- Middle reduction gear in a toy's closed, greased gearbox. It turns at about 240 rpm.
- It runs on a fixed steel pin, Ø2, between two bosses 10 mm apart. Heights below count from the lower boss.
- Driven by a nylon pinion of 10 teeth, module 0.5, 20°, shifted out by 0.35, 11.5 mm away. That pinion reaches up to 3.45 mm. Below it, in one piece with it, turns a wheel of 34 teeth, Ø17.8, up to -0.35 mm, which must stay clear.
- It drives a nylon wheel of 36 teeth, same module, shifted in by 0.35, 11.5 mm away on the other side, from 5.25 to 8.75 mm. When the toy is held, that wheel climbs over its clutch's dogs and rises by 0.8 mm.
- On the driven wheel's axis stand a Ø3.9 shaft and, from 3.65 to 5.25 mm, a Ø13 disc. Both must stay clear.
- Reduction wanted at each mesh: 3.6 to 1.
- Worst load: 65 mN m on the driven wheel, when the toy is held.
- 100,000 a year.

Both neighbours are nylon, so this gear is acetal: the pair runs better than nylon on nylon. Wheel and pinion are moulded in one piece, gated on the wheel's upper face, 4 mm from the axis: there the gate's stub clears both the Ø13 disc and the 34-tooth wheel below.

A centre distance of 11.5 mm with 10 teeth at module 0.5 gives 36 on the wheel. The wheel is 3 mm wide and so ends below the Ø13 disc. Its tip radius is 9.4 mm, which passes the Ø3.9 shaft by just under 0.2 mm. The 10-tooth pinion then runs on past the disc, up to a total length of 9.7 mm, which leaves 0.3 mm of end play. It still covers the driven wheel when that rises to 9.55 mm.

The driven wheel's 65 mN m at 9 mm radius puts 7.2 N on a pinion tooth. Over 3.5 mm of face, with a form factor of about 0.25, that is about 17 MPa, well inside acetal's strength. The wheel's teeth are thinned by 0.12 mm for the nylon's swelling. The bore is 2.1 mm: 0.1 of play keeps the mesh deep enough.

The model, in CadQuery:

```python
"""Second gear. Its z counts from the wheel's underside, which in mid-play is 0.15 mm above the lower boss."""

import math
import cadquery as cq

MODULE = 0.5
SHIFT = 0.35
PINION = 10
WHEEL = 36
BACKLASH, PINION_DEDENDUM = 0.12, 1.4  # off the wheels' teeth, and in modules: both leave room for the nylon's swelling
GEAR_PLAY = 0.1  # on the diameter, in each bearing that sets a mesh
SECOND_L = 9.7
GEAR_PIN = 2


def polar(r, degrees):
    return r * math.cos(math.radians(degrees)), r * math.sin(math.radians(degrees))


def teeth(count, z0, z1):
    """Involute teeth of 20 degrees. Pinions are shifted out and have a gap on the x axis. Wheels are shifted in, and their
    teeth are long and thinned: the last mesh keeps a contact ratio over 1.1 when all the bearings' play opens it, by 0.17."""
    shift, start, addendum, dedendum, thinned = (
        (SHIFT, 180 / count, 0.95, PINION_DEDENDUM, 0) if count == PINION else (-SHIFT, 0, 1.1, 1.25, BACKLASH))
    pitch, angle = MODULE * count / 2, math.radians(20)
    base, root, tip = pitch * math.cos(angle), pitch + MODULE * (shift - dedendum), pitch + MODULE * (shift + addendum)

    def half(r):
        roll = math.acos(base / max(r, base))
        thick = math.pi / 2 + 2 * shift * math.tan(angle) - thinned / MODULE
        return math.degrees(thick / count + math.tan(angle) - angle - math.tan(roll) + roll)

    outline = cq.Workplane("XY", origin=(0, 0, z0))
    for k in range(count):
        middle, radii = start + 360 * k / count, (root, base, (base + tip) / 2, tip)
        up, down = ([polar(r, middle + way * half(r)) for r in radii] for way in (-1, 1))
        outline = outline.lineTo(*up[0]) if k else outline.moveTo(*up[0])
        outline = (
            outline.lineTo(*up[1])
            .threePointArc(up[2], up[3])
            .lineTo(*down[3])
            .threePointArc(down[2], down[1])
            .lineTo(*down[0])
        )
    return outline.close().extrude(z1 - z0)


wheel = WHEEL
face = 3
length = SECOND_L

gear = (
    teeth(wheel, 0, face)
    .union(teeth(PINION, face, length))
    .faces("<Z")
    .workplane(origin=(0, 0, 0))
    .cskHole(GEAR_PIN + GEAR_PLAY, GEAR_PIN + 0.7, 90)
)

result = gear
```
